This part keeps walls and people's legs away from the four 127 mm propellers of a training quadcopter. Datum: the aircraft's middle, top of its arm plate, nose toward -y, in mm.

- Rotor axes at (±86, ±88). Tips sweep z 26 to 28. Propellers must lift out upward. Motors are 28 across.
- Six M3 posts, tops at z 30: (±34, ±30), (0, -92), (0, 109).
- One M3 hole in each arm's end at z 0, 21.5 outboard of the rotor on the 45-degree diagonal.
- A cover lies on it at z 41, with feet at z 33 on (34, -30), (-34, 30) and (0, -79).
- Also at z 33: a receiver hood, two M2 at (±8, 82), and a range finder's saddle, two M3 at (-65, ±6). The same two screws hold the range finder's carrier from below, at z 30.
- An 11 mm foam strip goes round the outside. All of it stays within 380 square.

Wall hits bring about 150 N from any side. It flies outdoors, sometimes damp. 400 a year.

It has to be stiff, tough and light, in one piece with many fixings, so I mould it in 30% glass-filled nylon. Each rotor gets a ring of 137 mm bore, 11 mm deep with a 2.4 mm wall, which leaves 5 mm round the tips and lets the propeller out.

The rings start at z 30, above the blades. The outer rim therefore goes on 7 mm lower as an apron, 2 mm thick at its root, and covers the tips from the side.

Two struts a ring come down and meet at the arm's hole. Where the blades pass they lean 4 degrees, so that the mould's halves can shut on each other between them. They flare into the ring.

Webs 3 mm thick carry the cover's feet, the hood and the range finder. Nylon shrinks and swells, so round holes at the four side posts locate the guard, and the nose, tail and strut screws get slots of 4.6 x 3.4 mm.

The model, in CadQuery:

```python
"""Guard. Here z = 0 is the floor, 53 below the brief's datum, the top of the arm plate."""

import math
import cadquery as cq

ROTOR_X, ROTOR_Y = 86, 88
PLATE_Z, PLATE_T = 50, 3  # the arm plate: its underside above the floor, and its thickness
DECK = PLATE_Z + PLATE_T
STANDOFF_H = 30
GUARD_Z, GUARD_H = DECK + STANDOFF_H, 11
CORNERS = [(-1, -1), (1, -1), (1, 1), (-1, 1)]  # front right, front left, rear left, rear right of the aircraft
DRAFT = 1
M2_CLEAR = 2.4
M3_CLEAR = 3.4
POST_X, POST_Y = 34, 30
NOSE_POST, TAIL_POST = (0, -92), (0, 109)
SIDE_POSTS = [(sx * POST_X, sy * POST_Y) for sx, sy in CORNERS]
NOSE_SCREW = (0, -79)
BORE_R, RING_WALL = 68.5, 2.4
RING_R = BORE_R + RING_WALL
LOBE, RIM_WALL = 72.5, 2  # each lobe is a regular octagon, LOBE from the rotor's axis to a flat
APRON_H, APRON_DRAFT, APRON_EDGE = 7, 3, 0.5  # the rim goes on down past the blades' tips all round, and shields them from the side
APRON_Z = GUARD_Z - APRON_H
WAIST_X, WAIST_Y = 135, 137
LOBE_CORNER, WAIST_CORNER = 26, 22
SLIT_TIP = 0.6
TIE_XS, TIE_W = (85, 109), 2.4
WEB_T, LUG_D = 3, 10
NOSE_WEB, TAIL_WEB = (-98, -73), (78, 114)
STRUT_ANGLE, STRUT_W, STRUT_T, STRUT_BEND, STRUT_KNEE = 68, 11, 3, 28, 69  # they lean 4 degrees where the blades pass, as does the mould's shut-off between them
STRUT_SCREW_R, STRUT_BLEND = 21.5, 5
GUARD_SLOT = M3_CLEAR + 1.2  # the four side posts locate the guard; at its far screws, slots take up shrinkage and swelling
HOOD_SCREWS = [(-8, 82), (8, 82)]
SIDE_WEB_X, SIDE_WEB_W = -65, 9
SADDLE_SCREWS = [(SIDE_WEB_X, -6), (SIDE_WEB_X, 6)]
ROTORS = [(sx * ROTOR_X, sy * ROTOR_Y) for sx, sy in CORNERS]
DIAGONALS = [math.degrees(math.atan2(sy, sx)) for sx, sy in CORNERS]
SEATS = [cq.Location(cq.Vector(x, y, 0), cq.Vector(0, 0, 1), a) for (x, y), a in zip(ROTORS, DIAGONALS)]  # local +x points outward


def level(z):
    return cq.Workplane("XY", origin=(0, 0, z))


def polar(r, degrees):
    return r * math.cos(math.radians(degrees)), r * math.sin(math.radians(degrees))


def belt(pegs, z, grow=0):
    """A smooth closed wire, counterclockwise round pegs (x, y, radius), grown outward.
    It bends the other way round a peg of negative radius. The last peg must not touch the first."""
    headings = []
    for (x0, y0, r0), (x1, y1, r1) in zip(pegs, pegs[1:] + pegs[:1]):
        lean = (r1 - r0) / math.hypot(x1 - x0, y1 - y0)
        headings.append(math.atan2(y1 - y0, x1 - x0) - math.asin(max(-1, min(1, lean))))
    wire, last = level(z), None
    for i, (x, y, r) in enumerate(pegs):
        sense = math.copysign(1, r)
        start = headings[i - 1]
        turn = sense * ((sense * (headings[i] - start)) % (2 * math.pi))
        first, middle, end = [
            (x + (r + grow) * math.sin(a), y - (r + grow) * math.cos(a)) for a in (start, start + turn / 2, start + turn)
        ]
        if last is None:
            wire = wire.moveTo(*first)
        elif math.dist(last, first) > 0.001:  # pegs that touch need no straight between them
            wire = wire.lineTo(*first)
        wire, last = wire.threePointArc(middle, end), end
    return wire.close().val()


def drafted(pegs, z0, z1, angle):
    """A belt's inside from z0 up to z1, true to size at GUARD_Z; it narrows upward if the angle is positive."""
    slope = math.tan(math.radians(angle))
    return cq.Workplane(obj=cq.Solid.makeLoft([belt(pegs, z, (GUARD_Z - z) * slope) for z in (z0, z1)], True))


def all_round(quarter):
    half = quarter + [(-x, y, r) for x, y, r in reversed(quarter)]
    return half + [(-x, -y, r) for x, y, r in half]


def clover_quarter(grow=0):
    """A quarter of the outside of the guard's rim, grown outward, as pegs from waist to waist."""
    tangent = math.tan(math.radians(22.5))
    side, waist = LOBE * tangent, WAIST_CORNER * tangent
    lobe = [polar((LOBE - LOBE_CORNER) / math.cos(math.radians(22.5)), a) for a in (-22.5, 22.5, 67.5, 112.5)]
    return [
        (WAIST_X + WAIST_CORNER, ROTOR_Y - side - (ROTOR_X + LOBE - WAIST_X) - waist, grow - WAIST_CORNER),
        *[(ROTOR_X + u, ROTOR_Y + v, LOBE_CORNER + grow) for u, v in lobe],
        (ROTOR_X - side - (ROTOR_Y + LOBE - WAIST_Y) - waist, WAIST_Y + WAIST_CORNER, grow - WAIST_CORNER),
    ]


def clover(grow=0):
    return all_round(clover_quarter(grow))


def guard_openings():
    """What is left open between rim, rings and ties."""
    ring = (ROTOR_X, ROTOR_Y, -RING_R)
    tip_r = RING_R + SLIT_TIP  # from the rotor's axis to the centre of a slit's tip

    def tip_at_tie(x):
        return x, ROTOR_Y - math.sqrt(tip_r ** 2 - (x - ROTOR_X) ** 2), SLIT_TIP

    def tip_at_waist(waist, side):
        dx, dy = waist[0] - ROTOR_X, waist[1] - ROTOR_Y
        d = math.hypot(dx, dy)
        swing = math.acos((tip_r ** 2 + d ** 2 - (SLIT_TIP - waist[2]) ** 2) / (2 * tip_r * d))
        u, v = polar(tip_r, math.degrees(math.atan2(dy, dx) + side * swing))
        return ROTOR_X + u, ROTOR_Y + v, SLIT_TIP

    def opening(pegs):
        return drafted(pegs, GUARD_Z, GUARD_Z + GUARD_H, -DRAFT)

    quarter = clover_quarter(-RIM_WALL)
    waist_x, waist_y = quarter[0], quarter[-1]
    edge = TIE_W / 2 + SLIT_TIP
    inner_tie, outer_tie = TIE_XS

    middle = [tip_at_tie(inner_tie - edge), ring, tip_at_waist(waist_y, 1), waist_y]
    solids = [opening(all_round(middle)).val()]

    between_ties = [tip_at_tie(outer_tie - edge), ring, tip_at_tie(inner_tie + edge)]
    outside_ties = [waist_x, tip_at_waist(waist_x, -1), ring, tip_at_tie(outer_tie + edge)]
    for half in (between_ties, outside_ties):
        gap = opening(half + [(x, -y, r) for x, y, r in reversed(half)])
        solids += [gap.val(), gap.rotate((0, 0, 0), (0, 0, 1), 180).val()]

    # a slit in one corner of a lobe, about the rotor's axis
    tip = math.degrees(math.acos((LOBE - RIM_WALL - SLIT_TIP) / tip_r))
    slit = opening([
        (*polar((LOBE - LOBE_CORNER) / math.cos(math.radians(22.5)), 22.5), LOBE_CORNER - RIM_WALL),
        (*polar(tip_r, 45 - tip), SLIT_TIP),
        (0, 0, -RING_R),
        (*polar(tip_r, tip), SLIT_TIP),
    ])
    for a in (-90, -45, 0, 45):
        turned = slit.rotate((0, 0, 0), (0, 0, 1), a).val()
        solids += [turned.moved(seat) for seat in SEATS]
    return cq.Compound.makeCompound(solids)


def strut_bowl(z, knee, rim, bend):
    """A solid bowl from z up to the guard, with a rounded knee."""
    cone = cq.Solid.makeCone(knee, rim, GUARD_Z - z, cq.Vector(0, 0, z))
    return cq.Workplane(obj=cone).faces("<Z").edges().fillet(bend)


def strut_pair():
    """Two struts that come down from a ring and meet outboard of the motor."""
    inner, outer = STRUT_SCREW_R - STRUT_W / 2, STRUT_SCREW_R + STRUT_W / 2
    elbow, half = 14, STRUT_W / 2
    reach = math.sqrt((STRUT_SCREW_R + elbow) ** 2 - elbow ** 2)
    turn = STRUT_ANGLE - math.degrees(math.atan2(elbow, reach))
    ex, ey = polar(STRUT_SCREW_R + elbow, turn)
    tx, ty = polar(RING_R + 2, STRUT_ANGLE)
    plan = [
        (tx, ty, half), (ex, ey, elbow + half), (0, 0, -inner), (ex, -ey, elbow + half),
        (tx, -ty, half), (ex, -ey, half - elbow), (0, 0, outer), (ex, ey, half - elbow),
    ]
    wide, narrow, low = half + STRUT_BLEND, half - 0.5, GUARD_Z - 1.5 * STRUT_BLEND
    blend = (
        cq.Workplane("YZ", origin=(BORE_R - STRUT_BLEND, 0, 0))
        .moveTo(-wide, GUARD_Z)
        .lineTo(-wide, GUARD_Z + 1)
        .lineTo(wide, GUARD_Z + 1)
        .lineTo(wide, GUARD_Z)
        .radiusArc((narrow, low), -2 * STRUT_BLEND)
        .lineTo(-narrow, low)
        .radiusArc((-wide, GUARD_Z), -2 * STRUT_BLEND)
        .close()
        .extrude(2 * STRUT_BLEND)
    )
    pair = drafted(plan, DECK - 1, GUARD_Z + 1, -DRAFT)
    for side in (-1, 1):
        pair = pair.union(blend.rotate((0, 0, 0), (0, 0, 1), side * STRUT_ANGLE))
    return (
        pair.intersect(strut_bowl(DECK, STRUT_KNEE, RING_R, STRUT_BEND))
        .cut(strut_bowl(DECK + STRUT_T, STRUT_KNEE - RING_WALL, BORE_R, STRUT_BEND - STRUT_T))
        .cut(level(DECK).center(STRUT_SCREW_R, 0).slot2D(GUARD_SLOT, M3_CLEAR).extrude(STRUT_T))
    )


def rim_apron():
    """The rim's wall below the rings, with a rounded lower edge."""
    return (
        drafted(clover(), APRON_Z, GUARD_Z, -APRON_DRAFT)
        .cut(drafted(clover(-RIM_WALL), APRON_Z, GUARD_Z, APRON_DRAFT))
        .faces("<Z")
        .edges()
        .fillet(APRON_EDGE)
    )


def guard_webs():
    base = level(GUARD_Z)
    webs = base.center(SIDE_WEB_X, 0).rect(SIDE_WEB_W, 60).extrude(WEB_T)
    for y0, y1 in (NOSE_WEB, TAIL_WEB):
        webs = webs.union(level(GUARD_Z).center(0, (y0 + y1) / 2).rect(60, y1 - y0).extrude(WEB_T))
    for (x, y), (rotor_x, rotor_y) in zip(SIDE_POSTS, ROTORS):
        angle = math.degrees(math.atan2(rotor_y - y, rotor_x - x))
        dx, dy = polar(LUG_D, angle)
        webs = webs.union(level(GUARD_Z).center(x + dx, y + dy).slot2D(3 * LUG_D, LUG_D, angle).extrude(WEB_T))
    return (
        webs.cut(level(GUARD_Z).pushPoints(ROTORS).circle(BORE_R + RING_WALL / 2).extrude(WEB_T))
        .cut(level(GUARD_Z).pushPoints(SIDE_POSTS + SADDLE_SCREWS).circle(M3_CLEAR / 2).extrude(WEB_T))
        .cut(level(GUARD_Z).pushPoints([NOSE_POST, TAIL_POST, NOSE_SCREW]).slot2D(GUARD_SLOT, M3_CLEAR, 90).extrude(WEB_T))
        .cut(level(GUARD_Z).pushPoints(HOOD_SCREWS).circle(M2_CLEAR / 2).extrude(WEB_T))
    )


def make_guard():
    guard = drafted(clover(), GUARD_Z, GUARD_Z + GUARD_H, DRAFT).cut(guard_openings())
    bore_top = BORE_R + GUARD_H * math.tan(math.radians(DRAFT))
    for x, y in ROTORS:
        guard = guard.cut(cq.Workplane(obj=cq.Solid.makeCone(BORE_R, bore_top, GUARD_H, cq.Vector(x, y, GUARD_Z))))
    guard = guard.union(guard_webs())
    struts = strut_pair().val()
    for seat in SEATS:
        guard = guard.union(cq.Workplane(obj=struts.moved(seat)))
    return guard.union(rim_apron())


result = make_guard()
```
